The 16 mm steel lid of a vacuum melting furnace has no cooling water, so something must keep the radiation of a melt at up to 1,600 °C off its underside. From the middle of that underside, three M4 screws with 8 mm spacers sit on a 190 mm circle, one of them at the rear; a feeding chute 28 mm across comes down through the middle, a 26 mm wide line of sight that leans 20° crosses 37 mm in front of it at the spacers' ends, and a pressure gauge's hole lies 128 mm out. The chamber's mouth is 300 mm wide, the crucible set swings within 100 mm of an axis 117 mm below the lid, and 40 furnaces a year need one each.

One sheet hung clear of the lid about halves the radiation that reaches it, as it takes up heat on one face and gives it off from both. I cut it by laser from 1 mm 304.

The disc is 230 mm across. That leaves 35 mm to the chamber's mouth all round, and the gauge's hole stays open beyond the edge.

Chute and line of sight share one slot, 32 mm wide and 69 mm long, with 2 mm round the chute. Two separate holes of that width would leave a web of only 5 mm, since their centres are 37 mm apart.

The sheet runs much hotter than the lid and must grow. Its screw holes are therefore 5.5 mm for M4, which allows 0.75 mm each way. At 95 mm from the middle that covers 0.75 / (95 × 17e-6) = 460 K of difference before the screws hold it back and it buckles.

The part in build123d (millimetres):

```python
"""Lid shield. Keeps the melt's radiation off the lid, which has no water; chute and line of sight pass through it.

The origin is the middle of the sheet's lower face, 9 mm below the lid's underside; y points to the rear.
"""

from math import cos, radians, sin, tan
from build123d import *

CUT = Mode.SUBTRACT
CLEAR = {3: 3.4, 4: 4.5, 5: 5.5, 6: 6.6, 8: 9}
KF = {16: (30, 17.2, 20, 16), 25: (40, 26.2, 28, 24), 40: (55, 41.2, 45, 38)}  # ISO 2861: rim, recess, tube, bore
LID_T = 16
SHIELD_D, SHIELD_T, SHIELD_GAP, SHIELD_PCD = 230, 1, 8, 190
SIGHT_Y = -46
SIGHT_TILT = 20


def polar(r, angle, z=0):
    return (r * cos(radians(angle)), r * sin(radians(angle)), z)


def circle_of(d, count, start=0):
    return [polar(d / 2, start + 360 * i / count)[:2] for i in range(count)]


def raised(sketch, z0, z1, on=None, mode=Mode.ADD):
    """Extrudes a sketch from z0 to z1 of a place."""
    plane = Plane(on or Location()).offset(z0)
    extrude(plane * sketch, amount=z1 - z0, dir=plane.z_dir, mode=mode)


def boss(d, z0, z1, points=((0, 0),), on=None, mode=Mode.ADD):
    with BuildSketch() as s:
        with Locations(*points):
            Circle(d / 2)
    raised(s.sketch, z0, z1, on, mode)


def holes(d, z0, z1, points=((0, 0),), on=None):
    boss(d, z0, z1, points, on, CUT)


SHIELD_SCREWS = circle_of(SHIELD_PCD, 3, 90)

sight = SIGHT_Y + (LID_T + SHIELD_GAP) * tan(radians(SIGHT_TILT))
with BuildPart() as p:
    boss(SHIELD_D, 0, SHIELD_T)
    with BuildSketch():
        with Locations((0, sight / 2)):
            SlotCenterToCenter(-sight, KF[25][2] + 4, rotation=90)
    extrude(amount=SHIELD_T, mode=CUT)
    holes(CLEAR[5], 0, SHIELD_T, SHIELD_SCREWS)  # wide, so that the hot sheet can grow

result = p.part
```
